How tightly our press crimps a vial cap depends on where this nut ends the cylinder's stroke. Take heights from the cylinder's upper face, with the rod at the end of its usual 9 mm crimp. The rod is 20 mm thick up to 8 mm, then threaded M16 x 1.5 up to 69 mm. An acetal buffer, 35 mm outside, 25 mm bore and 6 mm thick, travels with the nut and must be the only thing that lands on the cylinder. A lock nut 8 mm high jams on top with 8 N m. Users turn the nut by hand, in steps of 0.2 mm or finer. The longest crimp, 11 mm, puts it 2 mm higher on the rod. At some settings the handwheel's rim stands 34 mm from the rod's axis. Without a vial the buffer can land with 1,319 N. Between crimps it stands 34 mm above the cylinder. It is wiped with 70% ethanol at 5 to 40 °C. Quantity: 500 a year.

The thread is set and jammed again and again, so I choose steel. A free-cutting grade suits turning, and nickel plating protects it from rust. At 1.5 mm a turn, 0.2 mm is 48°, easy to set by hand.

The thread fills the top 20 mm. Below it the bore opens to 21 mm, so that the nut passes over the 20 mm rod. The body is 49 mm long. With the lock nut on top it ends at 63 mm, and the longest crimp still leaves 4 mm of rod above.

The round part is 35 mm across, like the buffer, which leaves 16.5 mm for fingers beside the handwheel. A hexagon 30 mm across flats takes a spanner while the lock nut is tightened.

A knurled 25.08 mm spigot grips the buffer's bore. It is 5 mm long in a 6 mm buffer, so steel stays 1 mm off the cylinder. The shoulder presses the buffer with 1,319 / 468 = 2.8 MPa.

The nut alone leaves the 34 mm gap under the buffer open, and a finger there can be crushed with 1,319 N. So I ask the designer of the cylinder's mounting for a fixed guard tube round the gap, of aluminium, 38 mm bore, 42 mm outside and 44 mm long. The press must not run without it. The cylinder's upper face is the top of a boss 37.9 mm across and 4 mm high. The tube is glued round this boss with epoxy and ends 40 mm above the face, which also covers the 36 mm gap of the longest crimp. The nut's round part runs inside it with 1.5 mm to spare all round. This part is 37 mm long, so when the buffer lands, the step to the hexagon is still 3 mm above the tube and can't trap a finger against its rim.

CAD program (build123d, mm):

```python
"""Limit nut. z points up from its shoulder on the buffer, which is 6 mm above the cylinder's upper face when the buffer lands."""

from build123d import *

ROD_THREAD = (16, 1.5)
LIMIT_D, LIMIT_L, LIMIT_AF, LIMIT_HEX, LIMIT_BORE, LIMIT_TAP = 35, 49, 30, 12, 21, 20
BUFFER_BORE = 25
SPIGOT_D, SPIGOT_L = BUFFER_BORE + 0.08, 5  # knurled, inside the buffer
UP, DOWN = (Align.CENTER, Align.CENTER, Align.MIN), (Align.CENTER, Align.CENTER, Align.MAX)


def turned(section, mode=Mode.ADD):
    """Revolves a section of (diameter, z) corners about z."""
    with BuildSketch(Plane.XZ) as half:
        Polygon([(d / 2, z) for d, z in section], align=None)
    revolve(half.sketch, Axis.Z, mode=mode)


def hexagon(across_flats, z, height, mode=Mode.ADD):
    with BuildSketch(Plane.XY.offset(z)) as outline:
        RegularPolygon(across_flats / 2, 6, major_radius=False)
    extrude(outline.sketch, height, mode=mode)


LIMIT_CROWN = [(LIMIT_AF - 1, LIMIT_L), (LIMIT_D + 2, LIMIT_L - 2)]

with BuildPart() as nut:
    Cylinder(LIMIT_D / 2, LIMIT_L - LIMIT_HEX, align=UP)
    hexagon(LIMIT_AF, LIMIT_L, -LIMIT_HEX)
    turned([*LIMIT_CROWN, (LIMIT_D + 2, LIMIT_L)], Mode.SUBTRACT)
    Cylinder(SPIGOT_D / 2, SPIGOT_L, align=DOWN)
    Hole(ROD_THREAD[0] / 2)
    Hole(LIMIT_BORE / 2, LIMIT_L - LIMIT_TAP)

result = nut.part
```
